Please design the driven gear of a harrow gearbox's first reduction. It must turn at 6/7 of the speed of its mate, which has 18 teeth of module 6, 20 degree pressure angle and a profile shift of +0.58. The shafts are 123 mm apart. Farmers swap the two gears to change speed, so yours must also fit the mate's shaft.

Both shafts have six straight splines, 54 mm outside, 48 mm at the root and 14 mm wide. Measured rearward from the bearing's inner ring, on which the gear seats: the cast case's rear face is at 12 mm, with the bearing in a 100 mm bore, held there by a shim ring and a bore circlip that leave 80 mm open, and the circlip that holds the gear is at 65.3 mm. The gear room's nearest wall or boss is 85 mm from the shaft's axis.

The torque on this gear reaches 1,980 N m. It runs in oil. 300 a year.

A ratio of 6/7 with 18 teeth gives 21. Together they make 39 teeth, whose plain centre distance at module 6 is 117 mm. A shift of +0.58 on this gear too spreads the pair to 123 mm and thickens the teeth at the root. The gear is then 145 mm across, well inside its room.

The length between bearing and circlip is shared out as 50 mm of teeth and a 15 mm hub, 68 mm across. The hub reaches into the case's bore to the bearing and keeps the teeth 3 mm clear of the case's face. The circlip has 0.3 mm of play.

The tooth force is 1,980 / 0.066 = 30 kN. Without counting the help of the shift, that bends a tooth with about 30,000 / (50 × 6 × 0.33) = 300 MPa, so I use case-hardened 16MnCr5. The blank is turned from bar, the spline broached with 0.1 mm of play so that the gear slides off by hand, and the teeth hobbed.

The part in CadQuery (millimetres):

```python
"""Counter gear. z = 0 is its face at the circlip; z runs forward to the hub's end, which seats on the bearing."""

import math
import cadquery as cq

MODULE = 6
BACKLASH = 0.25
COUNTER_TEETH = 21
CHANGE_SHIFT = 0.58
CHANGE_FACE = 50
CHANGE_HUB = 15
GEAR_SPLINE = (54, 48, 14)  # six straight splines: outside, root, width
SPLINE_PLAY = 0.1
GEAR_BORE = GEAR_SPLINE[1] + SPLINE_PLAY


def polar(r, degrees):
    return r * math.cos(math.radians(degrees)), r * math.sin(math.radians(degrees))


def spline_slots(size, height):
    """Six parallel-sided slots with flat bottoms, open to the bore."""
    major, root, width = [v + SPLINE_PLAY for v in size]
    return (
        cq.Workplane("XY")
        .polarArray(root / 2, 30, 360, 6)
        .rect(major - root, width)
        .extrude(height)
    )


def flank(module, teeth, shift, r):
    """Half the angle of a 20 degree involute tooth at radius r, in degrees."""
    pressure = math.radians(20)
    roll = math.acos(min(1, module * teeth / 2 * math.cos(pressure) / r))
    thickness = math.pi / 2 + 2 * shift * math.tan(pressure) - BACKLASH / module
    return math.degrees(thickness / teeth + math.tan(pressure) - pressure - math.tan(roll) + roll)


def spur_gaps(teeth, shift, height):
    """The gaps that a hob leaves, with a tooth on +x."""
    pitch_r, half = MODULE * teeth / 2, 180 / teeth
    root, tip = pitch_r - MODULE * (1.25 - shift), pitch_r + MODULE * (1.05 + shift)
    form = root + 0.25 * MODULE
    low, middle, high = [polar(r, half - flank(MODULE, teeth, shift, r)) for r in (form, 0.6 * form + 0.4 * tip, tip)]
    gap = (
        cq.Workplane("XY")
        .moveTo(tip + 1, 0)
        .lineTo(*high)
        .threePointArc(middle, low)
        .tangentArcPoint((root, low[1] - 0.24 * MODULE), relative=False)
        .lineTo(root, 0)
        .mirrorX()
        .extrude(height)
        .val()
    )
    return cq.Workplane("XY").polarArray(0, half, 360, teeth).eachpoint(lambda loc: gap.moved(loc))


def change_gear_blank(teeth):
    d, hub = MODULE * (teeth + 2 + 2 * CHANGE_SHIFT), 68
    return (
        cq.Workplane("XY")
        .circle(d / 2)
        .circle(GEAR_BORE / 2)
        .extrude(CHANGE_FACE)
        .union(
            cq.Workplane("XY")
            .circle(hub / 2)
            .circle(GEAR_BORE / 2)
            .extrude(CHANGE_FACE + CHANGE_HUB)
        )
    )


teeth = COUNTER_TEETH

result = (
    change_gear_blank(teeth)
    .cut(spur_gaps(teeth, CHANGE_SHIFT, CHANGE_FACE))
    .cut(spline_slots(GEAR_SPLINE, CHANGE_FACE + CHANGE_HUB))
)
```
